Each arm of a small humanoid has three servos outside the chest, and each needs a holder; at one robot a year that makes six. Measured from the output axis and the lugs' underside, the case is 41 × 20 mm, reaches 27 mm down, and runs from 10.9 mm on one side of the axis to 30.1 mm on the other. Its M3 lug holes lie at +14.4 and −33.6 mm, ±5 mm across; the screws run into nut bars, 6 mm wide and 3 mm thick, bonded behind the sheet. A pivot standoff with a 4.2 mm shank sits below the case on the output axis, and a fork's arm passes 32.8 mm below the lugs. In the upper arm, one holder's underside is joined to another's long end, centred on a point 13 mm below the lugs; the M2 screws run into a nut ring, 15 mm square and 2 mm thick, bonded inside that end. Stall torque is 2 N m.

One shape for all six places keeps the programming and setting-up to one job. It is a C of 1.2 mm 5052 aluminium, 20 mm wide, laser-cut, folded and anodised black. It wraps the case's underside and ends and turns in under the lugs. The sides stay open, so the servo slides in sideways, between lips 42 mm apart. At stall each pair of lugs takes 2,000 / 48 = 42 N. The floor and both end walls carry holes for M2 screws on a 10 mm square, so two holders screw together directly. The end walls have eight holes on the square's circle, which allows steps of 45°. The floor lies 1.8 mm below the case, room for M2 heads 1.6 mm high. Its outside is 30 mm below the lugs, 2.8 mm clear of the fork.

The part in CadQuery (millimetres):

```python
"""Arm holder. In its servo's frame. Floor and end walls carry the horn's hole square, so that two holders screw together."""

import math

import cadquery as cq

T = 1.2  # all brackets and covers
BEND = 1.2  # inside radius
STRIP = 20  # width at horns and bearings
LIGHT = 8  # lightening holes
M2_CLEAR = 2.2
M3_CLEAR = 3.4
CASE_L = 41
SHAFT_OFF = 9.6  # output from the middle of the case
CASE_DOWN = 27
LUG_PITCH = (48, 10)
SPLINE_TOP = 14.5
LUG_HOLES = [(-SHAFT_OFF + i * LUG_PITCH[0] / 2, j * LUG_PITCH[1] / 2) for i in (-1, 1) for j in (-1, 1)]
LIP_PLAY = 0.5
HORN_SQUARE = 10
CHEEK = SPLINE_TOP + 0.2  # a fork's cheek slides over the spline, and the horn goes on outside it
HORN_HOLES = [(i * HORN_SQUARE / 2, j * HORN_SQUARE / 2) for i in (-1, 1) for j in (-1, 1)]
BEARING_W = 3
FLANGE_T = 0.8
PIVOT_D, PIVOT_L = 4.2, 3
PIVOT_CHEEK = PIVOT_L + BEARING_W - FLANGE_T - T  # from a holder's inside to the fork's inside
HOLDER_HALF = 29.5  # from the middle of the case to the outside of an end wall
ARM_FLOOR = CASE_DOWN + 1.8  # room for screw heads under the case
HOLDER_END = HOLDER_HALF + SHAFT_OFF
YOKE_IN = CHEEK + ARM_FLOOR + PIVOT_CHEEK
YOKE_LUG = YOKE_IN / 2 - CHEEK  # lugs from the middle of the yoke
ARM_YAW_BACK = 4  # yaw axis behind the middle of the shoulder yoke
WALL_PAIR = -24  # a further pair of holes in a holder's end walls


def holder_body(floor):
    """A C that wraps a servo's bottom and ends, and turns in under its lugs."""
    outside = (
        cq.Workplane("XY", origin=(-SHAFT_OFF, 0, -floor - T))
        .box(2 * HOLDER_HALF, STRIP, floor + T, centered=(True, True, False))
        .edges("|Y")
        .fillet(BEND + T)
    )
    inside = (
        cq.Workplane("XY", origin=(-SHAFT_OFF, 0, -floor))
        .box(2 * (HOLDER_HALF - T), STRIP, floor - T, centered=(True, True, False))
        .edges("|Y")
        .fillet(BEND)
    )
    opening = cq.Workplane("XY", origin=(-SHAFT_OFF, 0, -floor)).box(
        CASE_L + 2 * LIP_PLAY, STRIP, floor, centered=(True, True, False)
    )
    return outside.cut(inside).cut(opening)


def holes(plane, d, centres):
    """Round holes of one size, through the sheet below the plane."""
    return plane.pushPoints(centres).circle(d / 2).extrude(-T)


floor = cq.Workplane("XY", origin=(0, 0, -ARM_FLOOR))
horn_ring = (
    cq.Workplane("YZ", origin=(0, 0, -YOKE_LUG - ARM_YAW_BACK))
    .polarArray(math.hypot(*HORN_HOLES[0]), 0, 360, 8)
    .circle(M2_CLEAR / 2)
    .extrude(HOLDER_END, both=True)
)
wall_pair = (
    cq.Workplane("YZ")
    .pushPoints([(j * HORN_SQUARE / 2, WALL_PAIR) for j in (-1, 1)])
    .circle(M2_CLEAR / 2)
    .extrude(HOLDER_END, both=True)
)

result = (
    holder_body(ARM_FLOOR)
    .cut(holes(cq.Workplane("XY"), M3_CLEAR, LUG_HOLES))
    .cut(holes(floor, PIVOT_D, [(0, 0)]))
    .cut(holes(floor, M2_CLEAR, HORN_HOLES))
    .cut(holes(floor, LIGHT, [(-2 * SHAFT_OFF, 0)]))
    .cut(horn_ring)
    .cut(wall_pair)
)
```
